When a robot's drive wheel drops into a gap or the robot is lifted, its suspension arm swings down until something stops it. This part is that stop, and it must not clang.

- It sits round a steel rod, 8 mm across, that leans 10° forward, on a flat steel seat square to the rod. The seat is flat for 13.5 mm in every direction from the rod's axis.
- At the lower limit the arm's flat underside is 5.2 mm above the seat on the rod's axis, tilted 7° to the seat and nearer to it toward the rear. Contact should begin there.
- The arm has a 14 mm hole round the rod.
- Resting load with the robot lifted: about 57 N.
- It must stay down on its seat when the arm leaves, without anyone fixing it.
- Indoor air, damp floors.
- Two per robot, 2,000 a year.

A quiet stop that only has to fill a few millimetres can be a flat rubber ring, punched from natural rubber sheet on a steel-rule die.

The tilted arm touches the ring's rear edge first. At 13 mm from the axis the gap is 5.2 − 13 × tan 7° = 3.6 mm, so a 4 mm sheet is met just before the limit and is squeezed by 0.4 mm at the limit. The outside is 26 mm, which stays on the flat of the seat and reaches well past the arm's 14 mm hole.

The tilted arm bears only on the rear of the ring. At the limit it touches just the last 3 mm, about 38 mm², where rubber of some 4 MPa pushes back with only 6 N. Under 57 N the arm therefore sinks about 0.6 mm further, until the rear edge is squeezed by 1 mm and a third of the 377 mm² outside that hole is touched. On that third, 57 N is 0.45 MPa, and about 1 MPa at the edge, which rubber stands. The bore is 7.8 mm, 0.2 under the rod, so the pad grips it and stays on its seat.

The part in build123d (millimetres):

```python
"""Droop pad."""

import math
from build123d import *

rod_d = 8
droop_d, droop_t = 26, 4
rubber_bore = rod_d - 0.2
ON = (Align.CENTER, Align.CENTER, Align.MIN)


def tan(degrees):
    return math.tan(math.radians(degrees))


def peg(places, d, z0, z1, draft=0, mode=Mode.ADD):
    """Round bosses or holes, d across at z0, that narrow by draft toward z1."""
    d1 = d - 2 * abs(z1 - z0) * tan(draft)
    with Locations(*[(x, y, min(z0, z1)) for x, y in places]):
        if draft:
            Cone(*((d / 2, d1 / 2) if z1 > z0 else (d1 / 2, d / 2)), abs(z1 - z0), align=ON, mode=mode)
        else:
            Cylinder(d / 2, abs(z1 - z0), align=ON, mode=mode)


def bore(places, d, z0, z1, draft=0):
    peg(places, d, z0, z1, draft, Mode.SUBTRACT)


outside = droop_d
inside = rubber_bore
t = droop_t

with BuildPart() as part:
    peg([(0, 0)], outside, 0, t)
    bore([(0, 0)], inside, 0, t)

result = part.part
```
